The on/off button in the roof of a phone dock passes a finger's push to a small switch and shows the lamps beside it.

Measured down from the roof's outer face:
- Roof: ABS, 1.8 mm thick. The round hole is 7.3 mm at the inside and slightly wider outside.
- Switch: its plunger's top is at 5.8, on the hole's axis. It needs 1.5 N and moves 0.25 mm.
- Green and red lamps stand on the board on either side of the switch; the board's face is at 7.4.
- Room under the roof: 5 mm radius, because of the dock's back wall.

The button should lie flush and must never fall out. Moulding errors in the roof must not hold the switch down. It goes in from inside, before the board. One per dock, 50,000 docks a year, indoors.

The lamps must show through, so the button is translucent polycarbonate, moulded in one piece.

The cap is 7.0 mm across, which leaves at least 0.15 mm all round in the hole; its top edge is rounded by 0.4. A 9 mm flange traps it under the roof. The flange lies 0.3 mm below the roof's inner face, so the cap can rise by that much before it touches, and an error smaller than this can't press the switch.

A central stem reaches down 5.8 mm and rests on the plunger, which brings the top flush. The switch's own spring returns the button, and the switch is its stop. Round the stem the cap is hollow, leaving a 1.3 mm top and a wall of about 1 mm for the light to pass. Being round, it can go in at any angle.

The model, in FreeCAD:

```python
"""Power button. Its top at z = 0, flush with the shell."""

import FreeCAD as App
import Part
from FreeCAD import Vector

wall = 1.8
top_z = 46
button_d = 7
button_lift = 0.3  # free over its flange, so that the shell can't hold the switch down
board_t = 1.2
strip_z = 37.4
strip_top, switch_h = strip_z + board_t, 1.6

r, flange, stem = button_d / 2, -wall - button_lift, top_z - strip_top - switch_h
points = [
    (0, 0), (r - 0.03, 0), (r, flange), (r + 1, flange), (r + 1, flange - 1), (r - 1.05, flange - 1), (r - 1.1, -1.3),
    (1.0, -1.3), (0.9, -stem), (0, -stem)]
outline = Part.makePolygon([Vector(x, 0, z) for x, z in points + points[:1]])
button = Part.Face(outline).revolve(Vector(0, 0, 0), Vector(0, 0, 1), 360)

# round the rim of the top
rim = [e for e in button.Edges if abs(e.CenterOfMass.z) < 0.01 and e.Length > 1]
result = button.makeFillet(0.4, rim)
Part.show(result)
```
